- Purpose: joins two driven hinges at the root of a robot thumb, whose axes are square to each other and 22.5 mm apart.
- Datum: middle of the inner hinge, whose axis is x. The outer hinge's axis is parallel to y, at z = 22.5.
- Each hinge has a steel fork with 9.7 mm between its cheeks, and a bronze bush, 4 mm outside and 9.6 mm long.
- The inner fork turns the piece by 0 to 90°, but the thumb must point 25 to 115° from that fork's line. A firm stop is wanted just past the end. The fork is 12.4 mm wide outside; on the side that the thumb swings to, its cheeks' inner edges lie 4.4 mm from the hinge's axis.
- Each drive has a link, 4.4 mm wide, that pushes a 2 mm pin 6.3 mm from its hinge, 53° behind square to the fork's line when the joint is at zero. Push: up to 794 N.
- Each hinge needs a 1.5 × 6 mm rod magnet, 3.4 mm from its axis, for a sensor in the fork. With the joint at zero it lies on the other side from the pin, 25° behind square to the fork's line.
- A twisted pair of thin wires runs past both hinges on each side of the piece, between it and the forks' cheeks.
- Thumb load: 24 N, 91 mm beyond the outer hinge.
- 200 a year.

Two tongues, one for each fork, are joined back to back. At 200 a year I mill them from one block of 7075, with one set-up for each tongue's outline and notch.

The forks give 0 to 90° but the thumb needs 25 to 115°, so the inner tongue is bent by 25° to the rest. That shifts the range without touching the drive.

Each tongue is 7 mm thick, which leaves space beside it for wires. A 4.6 mm notch takes the link and leaves two ears of 1.2 mm; at 794 N the pin presses on them with 165 MPa, well inside 7075's yield of about 500. The tongues meet in a section of at least 7 × 7 mm. The thumb's load there is 24 N × 105 mm = 2.5 N m, or about 44 MPa.

A wing on the inner tongue's front reaches over one cheek of the fork and strikes it just past 90°, which stops the swing.

The model, in OpenSCAD:

```openscad
// Thumb cross. Two tongues, square to each other, between the thumb's swing and base hinges.

$fn = 96;
eps = 0.01;

PIN_D = 2;
BUSH_D = 4;
PRESS = 0.02;
PIN_SEAT = PIN_D - PRESS;
TONGUE_HALF = 3.5;
TONGUE_R = 4.8;
TONGUE_ROOT = 4.9;
TONGUE_BACK = 7;
BACK_R = 5;
LOBE = 2.1;
LOBE_SLOPE = 15;  // from the crank's lobe to the tongue's back
NOTCH_HALF = 2.3;
NOTCH_FLOOR = [[-6, -2.6], [8, -2.6]];
CRANK = 6.3;  // the crank's arm is about the same straight and at 90 degrees
CRANK_ANGLE = -53;
MAGNET_D = 1.5;
MAGNET_R = 3.4;
MAGNET_ANGLE = -155;
CROSS = 22.5;
CROSS_BEND = 25;  // the cross is bent toward the palm, so that the thumb swings from 25 to 115 degrees and meets every fingertip
CROSS_STOP = [6.6, 4.44];  // the wing that stops the swing
STOP_R = 1.55;

function polar(r, degrees) = [r * cos(degrees), r * sin(degrees)];

MAGNET_AT = polar(MAGNET_R, MAGNET_ANGLE);
CRANK_PIN = polar(CRANK, CRANK_ANGLE);

// Extrudes an outline (y, z) along x from start to end.
module slab(start, end) {
    translate([start, 0, 0])
        rotate([90, 0, 90])
            linear_extrude(end - start)
                children();
}

// A bore along x, right through a tongue.
module drill(at, d) {
    translate([-TONGUE_HALF - eps, at[0], at[1]])
        rotate([0, 90, 0])
            cylinder(d = d, h = 2 * (TONGUE_HALF + eps));
}

// A bore with a 90 degree lead at its +x end.
module reamed(at, d, lead = 0.2) {
    drill(at, d);
    translate([TONGUE_HALF - lead - 0.1, at[0], at[1]])
        rotate([0, 90, 0])
            cylinder(d1 = d - 0.2, d2 = d + 2 * (lead + eps), h = lead + 0.1 + eps);
}

module tongue_outline(top) {
    // the back's rounding touches both the back and the slope from the lobe
    back_y = TONGUE_BACK - BACK_R;
    back_z = (back_y * cos(LOBE_SLOPE) + BACK_R - LOBE
              - CRANK * cos(CRANK_ANGLE + LOBE_SLOPE)) / sin(LOBE_SLOPE);
    hull() {
        circle(TONGUE_R);
        translate(CRANK_PIN) circle(LOBE);
        translate([back_y, back_z]) circle(BACK_R);
        polygon([[-TONGUE_R, top], [0, 0], [TONGUE_BACK, top]]);
    }
}

// The tongue that turns in a fork, with its crank and the notch for the link.
module tongue(top) {
    difference() {
        slab(-TONGUE_HALF, TONGUE_HALF) tongue_outline(top);
        slab(-NOTCH_HALF, NOTCH_HALF)
            polygon(concat(NOTCH_FLOOR, [[8, -8], [-6, -8]]));
        reamed([0, 0], BUSH_D);
        reamed(CRANK_PIN, PIN_SEAT, 0.15);
        drill(MAGNET_AT, MAGNET_D + 0.05);
    }
}

function bent(corners) = [
    for (p = corners)
        [p[0] * cos(CROSS_BEND) + p[1] * sin(CROSS_BEND),
         p[1] * cos(CROSS_BEND) - p[0] * sin(CROSS_BEND)]
];

root = CROSS / 2 - 3;
reach = CROSS_STOP[0];
high = CROSS_STOP[1];

stop_arc = [
    for (k = [0 : 24])
        [-TONGUE_R - STOP_R, high - STOP_R] + polar(STOP_R, 90 - k * 90 / 24)
];

union() {
    rotate([-CROSS_BEND, 0, 0]) tongue(TONGUE_ROOT);

    slab(-TONGUE_HALF, TONGUE_HALF)
        polygon(concat(
            bent(concat([[-reach, high]], stop_arc,
                        [[-TONGUE_R, 2.5], [TONGUE_BACK, TONGUE_ROOT]])),
            [[TONGUE_HALF, root - 0.5], [TONGUE_HALF, root + eps], [-2, root + eps]]));

    // meets the fork's cheek
    slab(-TONGUE_HALF, TONGUE_BACK)
        polygon(concat(
            bent([[-reach, high], [-TONGUE_R, high]]),
            [[0.5, root], [0.5, root + 2], [-TONGUE_HALF, root + 2], [-TONGUE_HALF, root]]));

    translate([0, 0, CROSS]) rotate([180, 0, 90]) tongue(CROSS - root);
}
```
